- Glowing outer face of a robot's short arm. Children grab and hit it.
- Datum: the arm's swing axis, arm hanging; depth from the arm's inner face.
- Arm body: its rim lies at depth 9, an oval 140 × 230 centred 54 below the axis and slightly wider at the top. Screws come through it from the inner side at (x, y) ±40, 20 and ±34, -108.
- Tip piece: fills the oval below an arc of radius 90 centred 48 below the axis.
- Lamp board: 46 × 26, centred 55 below the axis, front at depth 17.6. The light should spread, without bright dots.
- Room: up to depth 50.
- Two per robot, 4,000 a year.

The cover has to scatter light and take blows, which points to opal polycarbonate rather than a brittle clear plastic. It is moulded with a 2.5 mm wall.

From the rim at depth 9 it domes up to 29.8. The inside then lies about 10 mm in front of the lamp board, which gives the light room to spread, and there is no edge to grab.

The four screws come from behind, so the face has none. They enter 6.2 mm bosses with 2.4 mm pilots that run from the rim plane to the dome. The bosses stand near the edge, clear of the board.

The lower end follows the 90 mm arc with 0.1 mm of play at the rim. It leans 1° so that the cover leaves its mould straight outward. The gate is at the upper rim and is trimmed flush.

CAD program (CadQuery, mm):

```python
"""Flipper lamp cover."""

import math
import cadquery as cq

THIN_WALL = 2.5
DRAFT = 1
BOSS_D, PILOT_D, PILOT_DEPTH = 6.2, 2.4, 24  # for 2.9 tapping screws
FLIPPER_DROP, FLIPPER_EGG, TIP_AT, TIP_SEAM_R = 54, 0.1, -138, 90
FLIPPER_COVER_ROWS = [(9, 70, 115), (16, 66, 109), (22, 56, 94), (26, 42, 72), (28.3, 28, 48), (29.4, 16, 27), (29.8, 7, 12)]
COVER_SCREWS = [(-40, 20), (40, 20), (-34, -108), (34, -108)]  # on the inner face
SLOPE = math.tan(math.radians(DRAFT))
FLIPPER_SPLIT = FLIPPER_COVER_ROWS[0][0]


def polar(radius, angle):
    return radius * math.cos(math.radians(angle)), radius * math.sin(math.radians(angle))


def peg(diameter, length, seat):
    """A round post that grows by the draft along +z."""
    return cq.Solid.makeCone(diameter / 2, diameter / 2 + length * SLOPE, length, seat)


def pilot(depth, seat, diameter=PILOT_D):
    """The cored hole for a tapping screw, which narrows along +z."""
    return cq.Solid.makeCone(diameter / 2, diameter / 2 - 0.6 * SLOPE * depth, depth, seat)


def oval(full, egg, count):
    """Points round a unit oval; full says how square it is, 2 being a circle, and egg widens its upper end."""
    points = []
    for k in range(count):
        x, y = polar(1, 90 + 360 * k / count)
        shrink = (abs(x) ** full + abs(y) ** full) ** (-1 / full)
        x, y = x * shrink, y * shrink
        points.append((x * (1 + egg * y), y))
    return points


def closed_curve(points):
    """Two splines that meet smoothly at the first and the middle point."""
    half, halves = len(points) // 2, []
    for start in (0, half):
        at = [points[(start + k) % len(points)] for k in range(-1, half + 2)]
        tangents = [(at[2] - at[0]) * 0.5, (at[-1] - at[-3]) * 0.5]
        halves.append(cq.Edge.makeSpline(at[1:-1], tangents, parameters=list(range(half + 1)), scale=False))
    return cq.Wire.assembleEdges(halves)


def sculpted(rows, wall=0, full=2, egg=0, count=24):
    """A smooth body along z through rows (z, half x, half y, middle y); with wall, the room inside it."""
    rings = [[cq.Vector(a * x, middle + b * y, z) for x, y in oval(full, egg, count)] for z, a, b, middle in rows]
    sections = []
    for i, ring in enumerate(rings):
        below, above = rings[max(i - 1, 0)], rings[min(i + 1, len(rings) - 1)]
        normals = [(ring[(k + 1) % count] - ring[k - 1]).cross(above[k] - below[k]).normalized() for k in range(count)]
        sink = wall * sum(n.z for n in normals) / count
        points = [
            p - cq.Vector(n.x, n.y, 0) * ((wall - sink * n.z) / max(1 - n.z**2, 0.1)) - cq.Vector(0, 0, sink)
            for p, n in zip(ring, normals)
        ]
        sections.append(closed_curve(points))
    return cq.Solid.makeLoft(sections)


def flipper_form(rows, wall=0):
    return sculpted([(*row, -FLIPPER_DROP) for row in rows], wall, 2.1, FLIPPER_EGG)


# The outer face of the flipper, up to the seam with the tip
seam_d, seam_top_d = (2 * (TIP_SEAM_R - (0.1 + z * SLOPE)) for z in (0, 30))
seam = (
    cq.Workplane("XY", origin=(0, TIP_AT + 2 * TIP_SEAM_R, FLIPPER_SPLIT - 1))
    .slot2D(2 * TIP_SEAM_R + seam_d, seam_d, 90)
    .workplane(offset=30)
    .slot2D(2 * TIP_SEAM_R + seam_top_d, seam_top_d, 90)
    .loft(ruled=True)
)
outside = cq.Workplane(obj=flipper_form(FLIPPER_COVER_ROWS)).intersect(seam)

# The room inside, with the screw bosses left standing
room = flipper_form(FLIPPER_COVER_ROWS, THIN_WALL)
inside = cq.Workplane(obj=room)
pilots = []
for x, y in COVER_SCREWS:
    seat = cq.Vector(x, y, FLIPPER_SPLIT)
    axis = cq.Edge.makeLine(seat, seat + cq.Vector(0, 0, 30))
    length = axis.intersect(room).Edges()[0].Length()
    inside = inside.cut(cq.Workplane(obj=peg(BOSS_D, length + 8, seat)))
    pilots.append(pilot(min(round(length + 0.01), PILOT_DEPTH), seat))

piece = outside.cut(inside)
for hole in pilots:
    piece = piece.cut(cq.Workplane(obj=hole))

result = piece
```
